- Keeps two small ball bearings in the wrist of a robot arm.
- The bearings, 6 × 19 × 6, sit one behind the other in a bore that ends flush with the floor of a Ø52 recess. Datum: their axis and that floor.
- A gear ring, Ø52 outside and Ø35.8 inside, fits in the same recess, its back 1 mm above the floor. Six M3 screws on Ø46 pass through it into the wrist.
- The shaft in the bearings has a Ø8 collar at this height. Only the outer ring may be touched: its face starts at Ø14.6.
- Push from the bearings toward the gear ring: allow 100 N.
- Greased room; 1,000 a year.

The gap between floor and gear ring is 1 mm, and the screws that clamp the ring already pass through it. So the keeper is a flat 1 mm disc, held by those same screws. It is laser cut from DC01 sheet, tumbled and zinc plated.

Outside it is Ø51.6, which drops into the recess with 0.2 mm all round. The bore is Ø16. It laps the bearing's outer ring by 1.5 mm, stays off the inner ring, and clears the shaft's collar by 4 mm. Six Ø3.4 holes take the screws.

From the gear ring's inner edge to the bearing, about 9 mm of the disc are unsupported. With 100 N that gives 100 × 9.15/(2π × 17.9) = 8.1 N mm per mm of edge, and 6 × 8.1/1² = 49 MPa, well below the yield of mild steel sheet.

The model, in OpenSCAD:

```openscad
// Bearing keeper.

$fn = 96;

B626 = [6, 19, 6];
clear_m3 = 3.4;

// the gear ring is ordered 2 larger, so that its screws pass outside a larger bearing further along the axis
od = 50 + 2;
pcd = 44 + 2;
n = 6;

thickness = 1;
eps = 0.01;

module j6_circle() {
    for (k = [0 : n - 1])
        rotate([0, 0, 360 * k / n])
            translate([pcd / 2, 0, 0])
                children();
}

module keeper() {
    difference() {
        cylinder(r = od / 2 - 0.2, h = thickness);
        translate([0, 0, -eps]) {
            cylinder(r = B626[1] / 2 - 1.5, h = thickness + 2 * eps);
            j6_circle()
                cylinder(d = clear_m3, h = thickness + 2 * eps);
        }
    }
}

keeper();
```
